- Turns two belt drums of a hoist from one hollow-shaft gear motor.
- Datum: the middle of the hoist. All positions lie along the axis.
- Bearings: 25 mm bore, in flange units on plates whose outer faces are at ±388; the units end at ±424.
- Drums: bore 25 H7, from 321 to 373 mm on both sides.
- Gear motor: bore 25 H7, centred at +255 mm, 14 kg. A stop 135 mm from the axis keeps its case from turning.
- Hubs are cut for 8 x 7 mm keys to DIN 6885.
- Torque: 66 Nm peak at the gear motor, shared equally by the drums. Each drum's two belts pull opposite ways, so their side pulls nearly cancel.
- The hubs slide on from the ends.
- Quantity: 40 a year.

Every bore is 25 mm, so a plain bright bar of C45 serves without steps. It is cut to 848 mm, flush with the bearing units, faced on a lathe and given 1 mm chamfers that lead the hubs on. Drawn to h9, it slips into the H7 hubs without grinding.

Three closed keyways, 8 mm wide, 36 long and 4 deep, are milled in line at -349, +255 and +349 mm. The gear motor's key is the hardest worked: 66 Nm at 12.5 mm radius is 5,280 N, on 28 x 3 mm of hub flank, or 63 MPa.

The long stretch to the far drum carries half the torque, 33 Nm, which gives 11 MPa of shear. The gear motor's weight and the push of its stop, 137 + 66 / 0.135 = 626 N at +255 mm, bend the bar with about 76 Nm. That is 50 MPa on the plain section and somewhat more at the keyway. The bar is zinc plated only between the far drum and the gear motor. From each end to there it is masked, fits and gaps alike, because the hubs slide over it: 8 µm of zinc would add 16 µm to a bar that may already measure 25.00 mm, and an H7 bore may be no wider.

The part in CadQuery (millimetres):

```python
"""Drum shaft."""

import cadquery as cq

PLATE = 6
SHAFT_LEAD = 1
CAR_IN = 382
CAR_OUT = CAR_IN + PLATE
SHAFT_D = 25
KEY_W = 8
KEY_DEPTH = 4
KEY_L = 36
UNIT_H = 36
GEAR_T = 70
LIFT_GEAR_Y = 290
BELT_Y = 357
DRUM_SHAFT_END = CAR_OUT + UNIT_H

DRUM_KEYS = (-BELT_Y + 8, LIFT_GEAR_Y - GEAR_T / 2, BELT_Y - 8)
end = DRUM_SHAFT_END
keys = DRUM_KEYS

shaft = (
    cq.Workplane("XY")
    .circle(SHAFT_D / 2)
    .extrude(end, both=True)
    .faces("|Z")
    .edges()
    .chamfer(SHAFT_LEAD)
)

keyways = (
    cq.Workplane("YZ", origin=(SHAFT_D / 2, 0, 0))
    .pushPoints([(0, z) for z in keys])
    .slot2D(KEY_L, KEY_W, 90)
    .extrude(KEY_DEPTH, both=True)
)

result = shaft.cut(keyways)
```
